Closes the side of an aircraft's camera turret over a motor or an encoder. One is needed on each side.

Datum: the turret's centre, y outboard, z up, x fore and aft.
- The turret's outer form is a cylinder of 55 mm radius that ends below z = 0 in a half ball. The part completes it, flush, from the flat cheek at y = 43 mm outward and up to the drum's edge at z = 32 mm.
- Inside stands a housing of 38 mm diameter up to y = 48.5 mm, with a 51 mm flange up to y = 45. The heads of the flange's three screws, 4.2 mm wide and narrowing to 2.8 mm at the top, stand up to y = 46.8 mm at x = 0, z = 22.5 and at x = ±19.5, z = −11.3 mm.
- Leads come down from the drum above, out to y = 52.3 mm.
- Pilot holes for 2.2 mm tapping screws lie in the cheek at x = ±22, z = 23 and at x = 0, z = −29.5 mm.
- Airstream at 23 m/s. 120 a year.

Only 1.4 mm is left between the housing's corner and a shell of 1.5 mm inside the 55 mm form, and 0.9 mm at the heads of the flange's lower two screws, so the wall has to follow the outer surface evenly. Sintered PA12 does that at 1.5 mm, blends cylinder and half ball in one piece, and takes paint.

The shell begins on the cheek at y = 43 mm and is 12 mm deep. It stops at z = 31.8 mm, 0.2 mm short of the drum's edge. Its top is left open, because the leads come in there.

Three posts of 6.8 mm reach down to the cheek. The screw heads sink in 4.6 mm bores and seat at y = 45 mm, with 2 mm of nylon under them. The upper two lie below the surface. The lowest stands up to 1.1 mm proud of the half ball, which I accept. The lowest post clears the 51 mm flange by 0.6 mm.

The screws lie symmetrically about the middle, so the same piece, turned half round, fits the other side.

CAD program (CadQuery, mm):

```python
"""Cheek cover."""

import cadquery as cq
import math

TURRET_R = 55
DRUM_TOP = 75
DRUM_WALL = 1.5
CHEEK_Y = (38.5, 43)
CHEEK_TOP = 32
COVER_SCREWS = [(-22, 23), (22, 23), (0, -29.5)]  # x, z
SCREW_SEAT = 45  # y of the head's seat


def capsule(radius, top):
    """The turret's outer form: a drum that ends in a half ball."""
    mid = radius * math.sqrt(0.5)
    return (
        cq.Workplane("XZ")
        .moveTo(radius, 0)
        .threePointArc((mid, -mid), (0, -radius))
        .lineTo(0, top)
        .lineTo(radius, top)
        .close()
        .revolve(360, (0, 0), (0, 1))
    )


def screw_pegs(diameter, z0, z1):
    """A cylinder along each cover screw, measured outwards from the head's seat."""
    return (
        cq.Workplane("XZ", origin=(0, SCREW_SEAT + z0, 0))
        .pushPoints(COVER_SCREWS)
        .circle(diameter / 2)
        .extrude(-(z1 - z0))
    )


room = capsule(TURRET_R - DRUM_WALL, DRUM_TOP).cut(screw_pegs(6.8, -10, 20))

cheek = cq.Workplane("XY").box(
    120, 60 - CHEEK_Y[1], 120, centered=(True, False, True)
).translate((0, CHEEK_Y[1], 0))

result = (
    capsule(TURRET_R, CHEEK_TOP - 0.2)
    .cut(room)
    .intersect(cheek)
    .cut(screw_pegs(2.4, -10, 20))
    .cut(screw_pegs(4.6, 0, 20))
)
```
